- Holds a 4 kg battery, 240 x 190 x 86 mm, on the flat floor of a robot's hull. It must stop the battery from sliding forward or back.
- Datum: centre of the battery on the floor; x forward.
- The battery rests on a ring of foam, 234 x 184 outside with an opening of 180 x 130.
- Two hold-down straps, each 22 mm wide, cross the battery at x ±78. Their feet reach y ±118 and are screwed with M5 at y ±110, through the tray into nuts in the floor.
- Room: x -125 to +128 and y ±118.5.
- Shock: four times the battery's weight, about 160 N, along x.
- Humid, no standing water.
- 50 a year.

I need a floor with two end stops, which is one laser-cut blank with two folds in 2 mm 5052.

The stops stand 242 mm apart inside, so the battery drops in with 1 mm at each end. They are 22 mm high. If the whole 160 N pushes at the top edge, the moment at the floor is 160 x 20 = 3.2 N m. Across 190 mm of 2 mm sheet that is 25 MPa.

Between x ±100 the floor widens to y ±118, under the feet of the hold-down straps. The same four M5 screws then fix straps and tray, through 5.5 mm holes, and the tray needs no fasteners of its own.

The battery bears only on its foam ring. A window of 170 x 120 mm therefore takes out metal that carries nothing, about 0.11 kg, and leaves the whole ring supported.

CAD program (CadQuery, mm):

```python
"""Battery tray."""

import cadquery as cq

SHEET_T = 2
BATTERY = (240, 190, 86)
BATTERY_PLAY = 1
TRAY_Y, TRAY_STOP, RESTRAINT_X, RESTRAINT_W, RESTRAINT_SCREW_Y = 118, 22, 78, 22, 110
CLEAR = {3: 3.4, 4: 4.5, 5: 5.5, 6: 6.6, 8: 9}
UP = (True, True, False)


def rounded_plate(length, width, radius):
    """A sheet with rounded corners that lies on the XY plane."""
    return cq.Workplane("XY").box(length, width, SHEET_T, centered=UP).edges("|Z").fillet(radius)


def make_battery_tray():
    end = BATTERY[0] / 2 + BATTERY_PLAY + SHEET_T
    inside = (
        cq.Workplane("XY", origin=(0, 0, SHEET_T))
        .box(2 * (end - SHEET_T), BATTERY[1], TRAY_STOP - SHEET_T, centered=UP)
        .faces("<Z").edges("|Y").fillet(SHEET_T)
    )
    tray = (
        cq.Workplane("XY")
        .box(2 * end, BATTERY[1], TRAY_STOP, centered=UP)
        .faces("<Z").edges("|Y").fillet(2 * SHEET_T)
        .cut(inside)
    )
    return (
        tray
        .union(rounded_plate(2 * RESTRAINT_X + 2 * RESTRAINT_W, 2 * TRAY_Y, 5))
        .faces("<Z").workplane(origin=(0, 0, 0))
        .rarray(2 * RESTRAINT_X, 2 * RESTRAINT_SCREW_Y, 2, 2)
        .hole(CLEAR[5])
        .cut(rounded_plate(BATTERY[0] - 70, BATTERY[1] - 70, 15))
    )


result = make_battery_tray()
```
